To take the play out of a turntable's gearing, a loose toothed wheel rides on the drive pinion and is pushed against it by springs. The pinion has 56 teeth of module 2 and a 70 mm hub. From its upper face, the datum, a circlip on the hub leaves 7 mm, and the big ring gear's teeth reach up 4 mm. Four coil springs, 8 across and 20 long when fitted, lie along the tangent at radius 44, half sunk in each wheel; together they turn the wheels apart with 13 N m. For fitting, both wheels must be lockable with their teeth in line. Greased, in a clean room; 24 a year.

This wheel must mesh where the pinion does, so it has the same 56 teeth of module 2. It fills the 7 mm up to the circlip. Only 4 mm of that meets the ring gear: 13 N m / 56 mm = 232 N, which bends a tooth with about 70 MPa. Steel 42CrMo4, hobbed and nitrided, bears that and resists the constant rubbing. The 70 bore is ground last, because it turns slightly on the hub.

Each spring gets a pocket 23 long and 4.1 deep, a little over half its diameter. The pocket is shifted by 1.5, so that the spring bears on one end here and has 3 free at the other. At 11.4 wide with 1.7 corners, the end wall keeps a flat of 8 for the spring. About 2.5 of steel remains under the tooth roots and 3.3 towards the bore.

A 4 mm hole at radius 47 takes the pin that holds the teeth in line during fitting.

The part in build123d (millimetres):

```python
"""Scissor wheel. z = 0 is the pinion's lower face; its upper face, the datum, lies at z = 14."""

import math
from functools import cache
from build123d import *

CUT = Mode.SUBTRACT
QUARTER_TURNS = [Rot(0, 0, a) for a in (0, 90, 180, 270)]
WAY = {"+x": Rot(0, 90, 0), "-x": Rot(0, -90, 0), "+y": Rot(-90, 0, 0), "-y": Rot(90, 0, 0), "+z": Rot(0, 0, 0), "-z": Rot(180, 0, 0)}


def polar(radius, angle):
    return radius * math.cos(math.radians(angle)), radius * math.sin(math.radians(angle))


MODULE = 2
BACKLASH = 0.1
ROOT_R = 0.5
RING_TEETH = 280
PINION_TEETH = 56
TURN_DRIVE_AT = Rot(0, 0, 45) * Pos(MODULE * (RING_TEETH + PINION_TEETH) / 2, 0, 173)
TURN_OUTPUT_Z = 27
PINION_AT = TURN_DRIVE_AT * Pos(0, 0, TURN_OUTPUT_Z) * Rot(0, 0, 180 / PINION_TEETH)
PINION_W, LOOSE_W, PINION_HUB, PINION_H, SCISSOR = 14, 7, 70, 27, math.degrees(2 * BACKLASH / (MODULE * PINION_TEETH))
SPRING_L = 20
SPRING_R = 44
SPRING_POCKET, SPRING_PLAY, POCKET_R = (11.4, 23, 4.1), 3, 1.7
SPRING_AT = [PINION_AT * turn * Pos(SPRING_R, -SPRING_L / 2, PINION_W) * WAY["+y"] for turn in QUARTER_TURNS]
SETTING_D, SETTING_R, SETTING_ANGLE = 4, SPRING_R + 3, 45  # a pin through both wheels holds the teeth in line while the drive is put in mesh
PLANES = {"x": (Plane.YZ, 1), "y": (Plane.XZ, -1), "z": (Plane.XY, 1)}
AXES = {"x": (1, 0, 0), "y": (0, 1, 0), "z": (0, 0, 1)}


def across(axis, level):
    """The sketch plane across an axis; its coordinates are (y, z), (x, z) or (x, y)."""
    plane, sign = PLANES[axis]
    return plane.offset(sign * level)


def outline(plane, corners):
    """A sketch through corners (u, v), (u, v, radius) or (u, v, chamfer)."""
    with BuildSketch(plane) as sketch:
        Polygon(*[corner[:2] for corner in corners], align=None)
        for u, v, edge in (corner for corner in corners if len(corner) == 3):
            (fillet if edge > 0 else chamfer)(min(sketch.vertices(), key=lambda p: math.hypot(p.X - u, p.Y - v)), abs(edge))
    return sketch.sketch


def rod(diameter, axis, start, end, spots=((0, 0),), mode=Mode.ADD):
    with BuildSketch(across(axis, start)) as sketch:
        with Locations(*spots):
            Circle(diameter / 2)
    extrude(sketch.sketch, end - start, dir=AXES[axis], mode=mode)


def bore(diameter, axis, start, end, spots=((0, 0),)):
    rod(diameter, axis, start, end, spots, CUT)


def turned(profile, mode=Mode.ADD):
    """A body turned about z from corners (radius, z)."""
    revolve(outline(Plane.XZ, profile), Axis.Z, mode=mode)


def spur_gear(teeth, start, end, phase=0):
    """Involute teeth of 20 degrees, the first at the angle phase from +x."""
    pitch = MODULE * teeth / 2
    base = pitch * math.cos(math.radians(20))

    def involute(r):
        return math.degrees(math.tan(math.acos(base / r)) - math.acos(base / r))

    half = 90 / teeth - math.degrees(BACKLASH / 2 / pitch) + involute(pitch)
    flank = [(r, half - involute(r)) for r in (pitch - 1.25 * MODULE, pitch, pitch + MODULE)]
    rise, fall, next_rise = ([polar(r, turn + s * a) for r, a in flank] for turn, s in ((0, -1), (0, 1), (360 / teeth, -1)))
    with BuildSketch(mode=Mode.PRIVATE) as tooth:
        with BuildLine():
            Polyline(next_rise[2], polar(2 * pitch, 0), rise[2], fall[2])
            ThreePointArc(*fall)
            Line(fall[0], next_rise[0])
            ThreePointArc(*next_rise)
        make_face()
        fillet(tooth.vertices().sort_by(Axis.X)[:2], ROOT_R)
    rim = tooth.edges().sort_by(SortBy.LENGTH)[:-2]
    extrude(Pos(0, 0, start) * Face(Wire([Rot(0, 0, phase + 360 * k / teeth) * edge for k in range(teeth) for edge in rim])), end - start, dir=AXES["z"])


def sink_holes(profile, seats):
    with BuildPart() as tool:
        turned(profile)
    with Locations(*seats):
        add(tool.part, mode=CUT)


def lead_in(diameter, way, points, width=0.5):
    """Chamfers the mouths of bores that open along way at the points."""
    r = diameter / 2
    sink_holes([(0, -width), (r, -width), (r + width, 0), (0, 0)], [Pos(*p) * WAY[way] for p in points])


def spring_pockets(side):
    """Half of each spring lies in the pinion (side 1) and half in its loose wheel (-1); each bears on one of its ends."""
    width, length, depth = SPRING_POCKET
    with BuildSketch(across("z", PINION_W)) as pockets:
        with PolarLocations(SPRING_R, len(SPRING_AT)), Locations((0, -side * SPRING_PLAY / 2)):
            RectangleRounded(width, length, POCKET_R)
    extrude(pockets.sketch, -side * depth, dir=AXES["z"], mode=CUT)


@cache
def make_scissor_wheel():
    with BuildPart() as part:
        spur_gear(PINION_TEETH, PINION_W, PINION_W + LOOSE_W, -SCISSOR)
        bore(PINION_HUB, "z", 0, PINION_H)
        lead_in(PINION_HUB, "-z", [(0, 0, PINION_W)])
        spring_pockets(-1)
        bore(SETTING_D, "z", 0, PINION_H, [polar(SETTING_R, SETTING_ANGLE - SCISSOR)])
    return part.part


result = make_scissor_wheel()
```
